Six arms of a combat robot's spinning frame meet at a hub above the drive pulley. Design the piece that they stand on. All radii are from the rotor's axis, and arm 1 lies at 0°.

- Arms: every 60°, 6.35 mm thick, starting at radius 26. Each has a key from 26 to 44.5, 3.8 mm high, with M3 threads at radii 33 and 42. M3x20 screws of class 10.9 come up from below, through a hub ring that lies against the piece's underside: a 6.35 mm thick hexagon, 108 mm across corners, with a flat facing each arm and a 55 mm bore round the pulley's neck. The key must seat firmly and take shear.
- An arm can bring 84 N m in its upright plane before it bends.
- Pulley below: a flat face of 55 mm diameter with six M5 threads at radius 17, at 30° and every 60°, and a 4 mm dowel at radius 16, at 180°. Peak torque is 8.7 N m.
- A switch key passes down the axis into a fixed 14 mm nose, which ends 1.65 mm below the pulley's flat face.
- A lock pin with a 12 mm head goes down past the hub at radius 60.5, midway between two arms.

Yearly need: one.

The piece must hold keys from above and a pulley from below, so a flat plate with blind pockets does both. It is 6.35 mm 6061-T6, laser-cut, then pocketed and drilled in one set-up so that the patterns agree.

The outline is a disc of 108 mm diameter. Its edge lies at 54 mm; the lock pin's head passes at 54.5 mm.

Each pocket is 3.5 mm deep against a 3.8 mm key. The screws therefore draw the key onto the pocket's floor, and the arm's foot stays 0.3 mm clear. A floor of 2.85 mm remains, backed by the hub ring. Sideways reliefs at the pocket's corners let the key's ends bear in full.

Twelve 3.4 mm holes take the arm screws. Six 5.5 mm holes at radius 17 leave room for M5 heads inside the arms, and a 4.2 mm hole drops over the dowel. The 15 mm centre hole lets the key through to the nose.

An arm that is pressed down tilts on its key's outer end. With a key that ends at radius 44.5, its two screws, which break at 5.2 kN each, hold at most 5.2 × (11.5 + 2.5) = 73 N m of the 84 N m, and break before the arm bends. The pockets are therefore cut for keys that end at radius 51.5, with which the screws hold up to 5.2 × (18.5 + 9.5) = 146 N m. A hexagon's flats, at 46.8 mm, would leave no room for them; the disc keeps a wall of over 2 mm beyond each pocket.

This asks two things of the neighbours. The arms' designer is asked to carry the keys on from radius 44.5 to 51.5, and the hub ring's designer to make the ring a disc of 108 mm diameter too, so that it backs the floor under the keys' outer ends.

CAD program (build123d, mm):

```python
"""Hub plate, drawn upside down: the arms' keys, here called tabs, enter at z = 0, and the pulley lies against z = PLATE."""

import math
from build123d import *

PLATE = 6.35
RIBS = 6
HUB_R = 54
HUB_SCREW_R = (33, 42)
RIB_INNER_R = 26
HUB_TAB_R, HUB_TAB_H = (RIB_INNER_R, 51.5), 3.5  # a pressed arm tilts on its tab's outer end, so that lies well outside the screws
TAB_PLAY, POCKET_W, POCKET_CUTTER = 0.3, 6.6, 2.5
NECK_SCREW_R = 17  # six M5 screws draw the hub plate onto the rotor pulley
KEY_HOLE_D = 15  # the main switch's key goes in on the axis, where nothing sweeps
CLEAR = {3: 3.4, 4: 4.5, 5: 5.5}
DOWEL_CLEAR = 4.2
NECK_DOWEL_R = 16
CENTRE = (0, 0)


def toward(radius, degrees, at=CENTRE):
    return at[0] + radius * math.cos(math.radians(degrees)), at[1] + radius * math.sin(math.radians(degrees))


def polar(radius, count=RIBS, start=0):
    return [toward(radius, start + 360 * k / count) for k in range(count)]


HUB_SCREWS = [p for r in HUB_SCREW_R for p in polar(r)]
NECK_SCREWS = polar(NECK_SCREW_R, start=30)
HUB_DOWEL = (-NECK_DOWEL_R, 0)  # the pulley's dowel, at 180 degrees


def tab_pockets(near, far):
    """The pockets for six tabs; the cutter runs out sideways at each corner, so that the ends bear in full."""
    length = far - near + TAB_PLAY
    with BuildSketch() as pockets:
        with PolarLocations((near + far) / 2, RIBS):
            Rectangle(length, POCKET_W)
            with GridLocations(length - POCKET_CUTTER, POCKET_W, 2, 2):
                Circle(POCKET_CUTTER / 2)
    return pockets.sketch


with BuildPart() as plate:
    with BuildSketch():
        Circle(HUB_R)
        Circle(KEY_HOLE_D / 2, mode=Mode.SUBTRACT)
    extrude(amount=PLATE)
    extrude(tab_pockets(*HUB_TAB_R), amount=HUB_TAB_H, mode=Mode.SUBTRACT)
    with Locations(*HUB_SCREWS):
        Hole(CLEAR[3] / 2)
    with Locations(*NECK_SCREWS):
        Hole(CLEAR[5] / 2)
    with Locations(HUB_DOWEL):
        Hole(DOWEL_CLEAR / 2)

result = plate.part
```
